Two cross arms of a lifting frame meet at a slide that runs along a 40 mm square steel beam. This piece wraps the beam's top and sides; a flat strap closes it below. A 35 mm square arm joins each side, level with the beam's underside, and may bring 135 N m of bending. Between the beam's top and this piece goes a clamping shoe, 4 mm thick with its lining, pressed down by an M10 screw with about 1.5 kN; the screw's weld nut has a 12.4 mm collar. By hand, the slide must move freely over 250 mm once the screw is loose. The workshop is wet, and 400 are needed a year.

A channel folded from S355 does this with two bends and no seam. It is 5 mm thick, because 3 mm would be too thin, as the sums below show. Its sides stand 41 mm apart, which leaves 0.5 mm of play on each side of the beam. The roof is 5 mm above the beam, so the 4 mm shoe has 1 mm to lift when the screw is loosened. A 12.5 mm hole in the middle of the roof centres the weld nut's collar.

The length is 60 mm, against the arm's 35, so each arm has flat wall on both sides for its weld. The arms' bending goes up the side walls and across the roof. There 135 N m over about 49 mm pulls with 2.8 kN, only 12 MPa beside the hole. The screw adds to this: its 1.5 kN lifts the middle of the roof, over a span of 46 mm, and bends it there with up to 87 MPa. Bending near the corners is higher. The roof's pull acts 12.5 mm above the arm's top, so it bends the side wall with up to 34 N m, or 138 MPa, and 276 MPa at twice the load. That is why I use S355, which yields at 355 MPa. In 3 mm sheet the wall would see up to 360 MPa, past the yield already. At twice the load it would stay bent, even if the corner took half.

Inside, the thicker sheet changes only the corner radii, which are 5 mm. They begin level with the beam's top and leave 31 mm of the roof flat for the 30 mm shoe. Outside, it takes 2 mm more on each side and on top, so I ask three things of the neighbours' designers. Each arm must start 2 mm further out, and the keeper that holds the shoe on its screw must be 2 mm taller to clear the weld nut. The shoe goes in from the end where the hose bracket is welded on, and today's keeper passes under the bracket's shelf with only 1.5 mm to spare. So that shelf must be 2 mm higher too. Without all three, this piece doesn't fit. A lift at twice the load must confirm the 5 mm. The inside radius equals the thickness, so the sheet is a cold-forming grade. The piece is zinc plated.

The model, in FreeCAD:

```python
"""Sleeve."""

import FreeCAD as App
import Part
from FreeCAD import Vector

NUT_HOLE = {5: 7, 6: 8, 8: 10.5, 10: 12.5}  # DIN 929: takes the collar
BEAM = 40
CHANNEL_T, SIDE_PLAY, HEAD_ROOM = 5, 0.5, 5  # in 3 mm sheet the side walls would yield above the arms
SLEEVE_L = 60
UP = Vector(0, 0, 1)


def rounded_block(length, width, height, radius):
    """A block standing on z = 0, with its two long top edges rounded."""
    block = Part.makeBox(length, width, height, Vector(-length / 2, -width / 2, 0))
    edges = [e for e in block.Edges
             if abs(e.CenterOfMass.x) < 1e-6 and abs(e.CenterOfMass.z - height) < 1e-6]
    return block.makeFillet(radius, edges)


def rod(d, start, way, length):
    """A round feature: a boss when added, a hole when subtracted."""
    return Part.makeCylinder(d / 2, length, start, way)


tube = BEAM
length = SLEEVE_L

side, top = tube / 2 + SIDE_PLAY, tube + HEAD_ROOM  # inner faces of the channel
outer = rounded_block(length, 2 * (side + CHANNEL_T), top + CHANNEL_T, 2 * CHANNEL_T)
inner = rounded_block(length, 2 * side, top, CHANNEL_T)
piece = outer.cut(inner)
piece = piece.cut(rod(NUT_HOLE[10], Vector(0, 0, tube), UP, HEAD_ROOM + CHANNEL_T))

result = piece
Part.show(result)
```
